- Rear half of a tilting screen housing on a field instrument.
- Datum: hinge axis, which lies in the joint plane with the front half; x along the axis, y negative towards the screen's far edge, z out of the picture.
- The front half is 128 mm wide, from y -100 to -8.5, with a neck at x ±24.5 round the axis. It has screw pilots for 2.2 mm tapping screws at (±58.5, -94.7), (±58.5, -13.5) and (±11, -3).
- The screen's circuit board reaches back to z -2, over x ±50, y -86 to -22.
- Two friction hinges enter the neck's ends with flat tangs, 5 x 3 mm, centred on the axis and reaching in to x ±16.5. Each can pass 0.25 N m.
- A flat bundle of six wires with its plug, up to 14 mm wide, passes through the neck.
- At most 8 mm deep behind the joint plane. Outdoors, knocks.
- 3,000 a year.

This is a shallow tray with many bosses, so it is injection moulded, in PC-ABS for toughness in the cold. The walls are 2 mm and the tray 7.5 mm deep, with 2 degrees of draft.

The hinges put their torque into the neck. There I cut seats 1.5 mm deep, half of each tang, so that the two halves grip it between them. Ribs at x ±18 and ±23.5 tie the neck into the body.

Three long ribs rise to z -2.2 behind the circuit board. They leave it 0.2 mm of air and catch it if the back is pressed. The six screw heads sink into bosses 8.2 mm wide, with 2.2 mm of plastic under each head. A notch 15.2 mm wide in the neck lets the plug through.

The model, in FreeCAD:

```python
"""Display back."""

import math

import FreeCAD as App
import Part
from FreeCAD import Vector

DRAFT = 0.7
SIDES = (1, -1)
DISPLAY_X, DISPLAY_Y, DISPLAY_HALF, NECK_X, DISPLAY_WALL = 64, (-100, -8.5), 7.5, 24.5, 2
LCD = (-60.35, 60.35, -92, -16.2)
DISPLAY_SCREWS = [(s * x, y) for s in SIDES for x, y in ((58.5, -94.7), (58.5, -13.5), (11, -3))]
TANG = (5, 3, 8.5)


def rounded(wide, high, r, centre):
    """A rectangle with rounded corners."""
    x, y = wide / 2, high / 2
    if r <= 0:
        corners = [(-x, -y), (x, -y), (x, y), (-x, y), (-x, -y)]
        return Part.makePolygon([centre + Vector(a, b, 0) for a, b in corners])
    u, v = x - r, y - r
    up = Vector(0, 0, 1)

    def line(a, b):
        return Part.makeLine(centre + Vector(*a), centre + Vector(*b))

    def arc(a, b, start):
        return Part.makeCircle(r, centre + Vector(a, b, 0), up, start, start + 90)

    return Part.Wire([
        line((-u, -y, 0), (u, -y, 0)),
        arc(u, -v, 270),
        line((x, -v, 0), (x, v, 0)),
        arc(u, v, 0),
        line((u, y, 0), (-u, y, 0)),
        arc(-u, v, 90),
        line((-x, v, 0), (-x, -v, 0)),
        arc(-u, -v, 180),
    ])


def drafted(wide, high, r, centre, height, draft):
    """A block on a rounded rectangle, narrowing along its height (down if negative)."""
    inset = abs(height) * math.tan(math.radians(draft))
    start = rounded(wide, high, r, centre)
    end = rounded(wide - 2 * inset, high - 2 * inset, r - inset, centre + Vector(0, 0, height))
    return Part.makeLoft([start, end], True, True)


def bottom_edges(shape):
    """The edges around the lowest face."""
    return min(shape.Faces, key=lambda f: f.CenterOfMass.z).Edges


def display_body(inset):
    wide = 2 * (DISPLAY_X - inset)
    high = DISPLAY_Y[1] - DISPLAY_Y[0] - 2 * inset
    centre = Vector(0, sum(DISPLAY_Y) / 2, 0)
    body = drafted(wide, high, 5.5 - inset, centre, -(DISPLAY_HALF - inset), 2)
    return body.makeFillet(2.6 - inset, bottom_edges(body))


def display_neck(inset):
    r = DISPLAY_HALF - inset
    sides = drafted(2 * (NECK_X - inset), 2 * (20 - inset), 0, Vector(0, 0, 0), -8, DRAFT)
    profile = [(-14, 0), (r + 0.1, 0), (r, -r), (-14, -r), (-14, 0)]
    wire = Part.makePolygon([Vector(-30, y, z) for y, z in profile])
    neck = Part.Face(wire).extrude(Vector(60, 0, 0))
    edge = max(bottom_edges(neck), key=lambda e: e.CenterOfMass.y)
    return neck.makeFillet(r - 0.3, [edge]).common(sides)


def display_half():
    """A hollow half with its part of the neck, and the seats for the hinges' tangs."""
    half = (
        display_body(0)
        .fuse(display_neck(0))
        .cut(display_body(DISPLAY_WALL))
        .cut(display_neck(DISPLAY_WALL))
    )
    neck = display_neck(1)
    seats = [
        drafted(1.6, 16, 0, Vector(s * 18, 0, -6.5), 6.5, DRAFT).common(neck)
        for s in SIDES
    ]
    # ribs tie the neck into the body
    start = LCD[3] + 0.5
    length = -7 - start
    ribs = [
        drafted(1.4, length, 0, Vector(s * x, start + length / 2, -6), 6, DRAFT)
        for s in SIDES
        for x in (18, NECK_X - 1)
    ]
    tangs = [
        Part.makeBox(12, TANG[0], TANG[1] / 2, Vector(s * 22 - 6, -TANG[0] / 2, -TANG[1] / 2))
        for s in SIDES
    ]
    for part in seats + ribs:
        half = half.fuse(part)
    for tang in tangs:
        half = half.cut(tang)
    return half.removeSplitter()


def cable_notch():
    """Passes the display's plug, and leaves its wires room as the display tilts"""
    return drafted(15.2, 8.2, 1, Vector(0, 5.4, 0), -DISPLAY_HALF, 4)


def screw_pads(d, start, end, draft=0):
    """A round pad at every screw, from one level to another."""
    height = end - start
    if draft:
        top = d / 2 - height * math.tan(math.radians(draft))
        pad = Part.makeCone(d / 2, top, height)
    else:
        pad = Part.makeCylinder(d / 2, height)
    return Part.makeCompound([pad.translated(Vector(x, y, start)) for x, y in DISPLAY_SCREWS])


# ribs under the screen
rib_length = LCD[3] - DISPLAY_Y[0]
screen_ribs = Part.makeCompound([
    drafted(1.2, rib_length, 0, Vector(x, DISPLAY_Y[0] + 1 + rib_length / 2, -6), 6 - 2.2, DRAFT)
    for x in (-NECK_X + 1, 0, NECK_X - 1)
])

result = (
    display_half()
    .fuse(screen_ribs)
    .fuse(screw_pads(8.2, DISPLAY_WALL - DISPLAY_HALF - 0.5, 0, DRAFT))
    .cut(screw_pads(4.8, -DISPLAY_HALF, -2.2, DRAFT))
    .cut(screw_pads(2.5, -2.2, 0))
    .cut(cable_notch())
    .removeSplitter()
)
Part.show(result)
```
